- Job: one of four long beams that form the feet of a 14.5 g quadcopter and hold up its solar ring. Needed: 20 a year.
- Datum: x from the beam's middle, heights from the floor. Both halves are alike.
- Crossing beams: 0.8 mm thick, at x = ±16, lowered from above. They fill the crossing from 2.2 mm up to 5.0 mm.
- On each crossing lies a 0.4 mm plate, underside at 3.3 mm, 23 mm long, with 3.2 x 1.0 mm slots 8.4 mm either side of the crossing and a 5.2 x 1.0 mm slot over its middle, all along the beam.
- On that plate sits a 1.5 mm disc with a central 5.2 x 1.0 mm slot. A motor stands on the disc.
- Ring: 0.6 mm thick, underside at 22.2 mm, with 3.2 x 1.0 mm slots at x = 40.8 and 61.1.
- Rotors: 29.5 mm across, centred over x = ±16, blades about 21 mm up.
- Landing load: 1.8 N down at each crossing, 0.1 N at each end.

The beam must lie flat under two motors and then climb to a ring 22.2 mm up, at almost no weight. I laser-cut it from 0.8 mm plywood with the face grain along the keel; the cross plies hold the upright posts together.

The keel is 3.3 mm high and flat on the floor, so the motor load passes straight down. The half-lap slots open upward from 2.2 mm and leave a 2.2 mm neck. Beyond the keel the inner edge sweeps up on a 14 mm radius and stands at x = 39.3, over 8 mm from the blade tips.

Each end is a windowed frame with 2.6 mm struts and a 1.7 mm brace. If the outer strut took the whole end load at its ring tab, 0.1 N at 26 mm over 0.8 × 2.6² / 6 mm³ would be about 3 MPa, still little for plywood.

Tabs 3 mm long enter the plate and ring. A 5 mm tab, split by the slot, rises 1.7 mm to key the disc and stops 0.2 mm below its top. All tabs have chamfered corners.

The part in FreeCAD (millimetres):

```python
"""Lower rib, drawn lying flat: x from its middle, y up from the floor, thickness along z."""

import math
import FreeCAD as App
import Part
from FreeCAD import Vector

MOTOR_PITCH = 32
HALF_PITCH = MOTOR_PITCH / 2
WOOD = 0.8                                  # ribs
RING_T, CROSS_T = 0.6, 0.4
SLOT_PLAY = 0.2                             # filled by the epoxy
TAB, LEAD_IN = 3, 0.3
RIB_HEIGHT = 22.2
KEEL = 3.3                                  # height of a rib between the motors
BELLY_R, BELLY_FROM = 28, 35.2
POST_R, POST_FROM = 14, 25.3
STRUT = 2.6
BRACE_Z, BRACE = 10.4, 1.7
TOP_BAR = 2
WINDOW_CORNER = 1.2
RIB_END = BELLY_FROM + math.sqrt(BELLY_R**2 - (BELLY_R - RIB_HEIGHT) ** 2)
RING_TABS = (POST_FROM + POST_R + TAB / 2, RIB_END - TAB / 2)
CROSS_ARM = 11.5
CROSS_TAB = 8.4
LAP_TAB = (5, 1.7)                          # where the ribs lap they rise through the cross and key the seat ring
LAP_Z = 2.2                                 # the slots of the half lap meet here and leave necks of 2.2 in the lower ribs and 2.8 in the upper


def line(*points):
    return Part.makePolygon(list(points)).Edges


def arc(centre, start, end):
    """The shorter arc from start to end."""
    radius = (start - centre).Length
    middle = centre + (start + end - centre * 2).normalize() * radius
    return [Part.Arc(start, middle, end).toShape()]


def on_circle(centre, radius, towards):
    return centre + (towards - centre).normalize() * radius


def at_height(centre, radius, y):
    """The point at height y on the right half of a circle."""
    return Vector(centre.x + math.sqrt(radius**2 - (y - centre.y) ** 2), y, 0)


def plate(edges):
    return Part.Face(Part.Wire(edges)).extrude(Vector(0, 0, WOOD))


def tab(width, height, x, y):
    c = min(LEAD_IN, height / 2)
    w = width / 2
    return plate(line(
        Vector(x - w, y, 0), Vector(x + w, y, 0),
        Vector(x + w, y + height - c, 0), Vector(x + w - c, y + height, 0),
        Vector(x - w + c, y + height, 0), Vector(x - w, y + height - c, 0),
        Vector(x - w, y, 0)))


post_centre, belly_centre = Vector(POST_FROM, KEEL + POST_R, 0), Vector(BELLY_FROM, BELLY_R, 0)
post_r, belly_r = POST_R + STRUT, BELLY_R - STRUT   # sides of the windows
up, right = Vector(0, WINDOW_CORNER, 0), Vector(WINDOW_CORNER, 0, 0)

# centres of the window corners lie on these circles
post_corner_r, belly_corner_r = post_r + WINDOW_CORNER, belly_r - WINDOW_CORNER

# window below the brace
between = belly_centre - post_centre
distance = between.Length
along = (distance**2 + post_corner_r**2 - belly_corner_r**2) / (2 * distance)
across = math.sqrt(post_corner_r**2 - along**2)
between.normalize()
tip = post_centre + between * along + Vector(between.y, -between.x, 0) * across
outer = at_height(belly_centre, belly_corner_r, BRACE_Z - WINDOW_CORNER)
inner = at_height(post_centre, post_corner_r, BRACE_Z - WINDOW_CORNER)
tip_belly = on_circle(belly_centre, belly_r, tip)
tip_post = on_circle(post_centre, post_r, tip)
outer_belly = on_circle(belly_centre, belly_r, outer)
inner_post = on_circle(post_centre, post_r, inner)
lower_window = plate(
    arc(belly_centre, tip_belly, outer_belly)
    + arc(outer, outer_belly, outer + up)
    + line(outer + up, inner + up)
    + arc(inner, inner + up, inner_post)
    + arc(post_centre, inner_post, tip_post)
    + arc(tip, tip_post, tip_belly))

# window above the brace
low_y = BRACE_Z + BRACE + WINDOW_CORNER
high_y = RIB_HEIGHT - TOP_BAR - WINDOW_CORNER
low_inner = at_height(post_centre, post_corner_r, low_y)
low_outer = at_height(belly_centre, belly_corner_r, low_y)
high_outer = at_height(belly_centre, belly_corner_r, high_y)
high_inner = Vector(POST_FROM + post_corner_r, high_y, 0)
low_belly = on_circle(belly_centre, belly_r, low_outer)
high_belly = on_circle(belly_centre, belly_r, high_outer)
low_post = on_circle(post_centre, post_r, low_inner)
post_side = post_centre + Vector(post_r, 0, 0)
upper_window = plate(
    line(low_inner - up, low_outer - up)
    + arc(low_outer, low_outer - up, low_belly)
    + arc(belly_centre, low_belly, high_belly)
    + arc(high_outer, high_belly, high_outer + up)
    + line(high_outer + up, high_inner + up)
    + arc(high_inner, high_inner + up, high_inner - right)
    + line(high_inner - right, post_side)
    + arc(post_centre, post_side, low_post)
    + arc(low_inner, low_post, low_inner - up))

seat_end = HALF_PITCH + CROSS_ARM + SLOT_PLAY       # seat of the motor cross
seat_top = Vector(seat_end, post_centre.y - math.sqrt(POST_R**2 - (seat_end - POST_FROM) ** 2), 0)
belly_start, belly_end = Vector(BELLY_FROM, 0, 0), Vector(RIB_END, RIB_HEIGHT, 0)
post_end = post_centre + Vector(POST_R, 0, 0)
half = plate(
    line(seat_top, Vector(seat_end, KEEL, 0), Vector(0, KEEL, 0), Vector(0, 0, 0), belly_start)
    + arc(belly_centre, belly_start, belly_end)
    + line(belly_end, Vector(POST_FROM + POST_R, RIB_HEIGHT, 0), post_end)
    + arc(post_centre, post_end, seat_top))
half = half.cut(lower_window).cut(upper_window)

tabs = [tab(TAB, RING_T, at, RIB_HEIGHT) for at in RING_TABS]
tabs += [tab(TAB, CROSS_T, at, KEEL) for at in (HALF_PITCH - CROSS_TAB, HALF_PITCH + CROSS_TAB)]
tabs.append(tab(*LAP_TAB, HALF_PITCH, KEEL))
half = half.multiFuse(tabs).removeSplitter()

lap_width = WOOD + SLOT_PLAY
half = half.cut(Part.makeBox(lap_width, KEEL, WOOD, Vector(HALF_PITCH - lap_width / 2, LAP_Z, 0)))  # half lap

result = half.fuse(half.mirror(Vector(0, 0, 0), Vector(1, 0, 0))).removeSplitter()
Part.show(result)
```
